This piece joins a carriage inside a sealed linear module to the adapter that carries a 93 kg measuring frame. Let z = 0 be the lowest level that it may reach, 1 mm above the module's cover; x runs along the travel, and the origin is the carriage's centre.

From below, two tongues come up to z = 8. They are 180 long, 12 wide and round-ended, at y = ±46, with M6 threads at x = ±25 and ±80. Above lies the adapter, 220 x 152, flat underneath, held by M6 screws at x = ±34 and ±92, y = ±66. Carriage, table and adapter are to be lined up by 6 mm dowels at (-55, -46) and (55, 46). A limit-switch flag goes on the side at y = 76, with two M4 screws at x = ±14, z = 10.5.

Loads are about 1 kN of weight, 140 N m tipping forward in a hard stop and 865 N of thrust. We build 60 a year.

A flat plate does this, milled from 6061, with the adapter's own outline of 220 x 152.

The tongues decide the underside. Two slots, 181 x 13 and 8 deep, let them in, so the plate bears on their tops and its underside still runs just above the cover. The slots' 0.5 of play all round leaves the lining up to the dowels.

At 20 thick, 12 remain over the slots. The M6 heads are sunk 6.5 so that the adapter lies flat, which leaves 5.5 under each head. The same thickness takes threads 15 deep for the adapter's screws, outside the slots.

The dowel holes go right through and are reamed to 5.98 for a press fit. One 30 long dowel then stands 8 into the tongue below and 10 into the adapter above, so both joints share one position. Each side has four M4 threads, and the flag uses the middle two.

CAD program (build123d, mm):

```python
"""Table."""

import functools
from build123d import *

UP = (0, 0, 1)
SIDES = (-1, 1)
LOW = (Align.CENTER, Align.CENTER, Align.MIN)
PITCH = {2.5: 0.45, 3: 0.5, 4: 0.7, 5: 0.8, 6: 1, 8: 1.25}
TAP_DRILL = {2.5: 2.05, 3: 2.5, 4: 3.3, 5: 4.2, 6: 5, 8: 6.8}
CLEARANCE = {2.5: 2.9, 3: 3.4, 4: 4.5, 5: 5.5, 6: 6.6, 8: 9}
COUNTERBORE = {2.5: 5.2, 3: 6.5, 4: 8, 5: 9.5, 6: 11, 8: 14}
LEAD_IN = 0.5  # chamfer on the dowel holes
DOWEL = 6
DOWEL_TIGHT = DOWEL - 0.02
MODULE_W = 152
RIB_Y = 46
RIB_W = 12
TONGUE_L, TONGUE_H = 180, 8  # the carriage's tongues, RIB_W wide at y = ±RIB_Y, which enter the slots
TABLE_L = 220
TABLE_T = 20
TABLE_SCREWS = [(x, side * RIB_Y) for x in (-80, -25, 25, 80) for side in SIDES]
TABLE_DOWELS = [(-55, -RIB_Y), (55, RIB_Y)]
TABLE_SIDE_XS, TABLE_SIDE_Z = (-62, -14, 14, 62), 10.5
ADAPTER_SCREWS = [(x, side * 66) for x in (-92, -34, 34, 92) for side in SIDES]
M6_SINK = 6.5


def facing(normal, points):
    """Places whose z axis points out of a face: holes and screws go in against it."""
    return [Plane(origin=point, z_dir=normal).location for point in points]


@functools.cache
def turned(*profile):
    """A solid of revolution about z from (radius, z) points."""
    with BuildPart() as body:
        with BuildSketch(Plane.XZ):
            Polygon(*profile, align=None)
        revolve(axis=Axis.Z)
    return body.part


def hole(places, *steps, lead_in=0):
    """A stepped hole from (diameter, depth) pairs, widest first."""
    profile, top = [(0, 0)], 0
    for d, depth in steps:
        profile += [(d / 2 + lead_in, 0), (d / 2, -lead_in)] if lead_in and not top else [(d / 2, -top)]
        profile.append((d / 2, -depth))
        top = depth
    with Locations(*places):
        add(turned(*profile, (0, -top)), mode=Mode.SUBTRACT)


def tapped(places, d, depth):
    """A blind thread, drilled two and a half pitches deeper."""
    hole(places, (d, depth), (TAP_DRILL[d], round(depth + 2.5 * PITCH[d], 1)))


def counterbored(places, d, sink, depth):
    hole(places, (COUNTERBORE[d], sink), (CLEARANCE[d], depth))


with BuildPart() as table:
    Box(TABLE_L, MODULE_W, TABLE_T, align=LOW)
    with BuildSketch():
        with Locations(*[(0, side * RIB_Y) for side in SIDES]):
            SlotOverall(TONGUE_L + 1, RIB_W + 1)
    extrude(amount=TONGUE_H, mode=Mode.SUBTRACT)
    counterbored(facing(UP, [(x, y, TABLE_T) for x, y in TABLE_SCREWS]), 6, M6_SINK, TABLE_T)
    tapped(facing(UP, [(x, y, TABLE_T) for x, y in ADAPTER_SCREWS]), 6, 15)
    hole(facing(UP, [(x, y, TABLE_T) for x, y in TABLE_DOWELS]), (DOWEL_TIGHT, TABLE_T), lead_in=LEAD_IN)
    for side in SIDES:
        tapped(facing((0, side, 0), [(x, side * MODULE_W / 2, TABLE_SIDE_Z) for x in TABLE_SIDE_XS]), 4, 8)

result = table.part
```
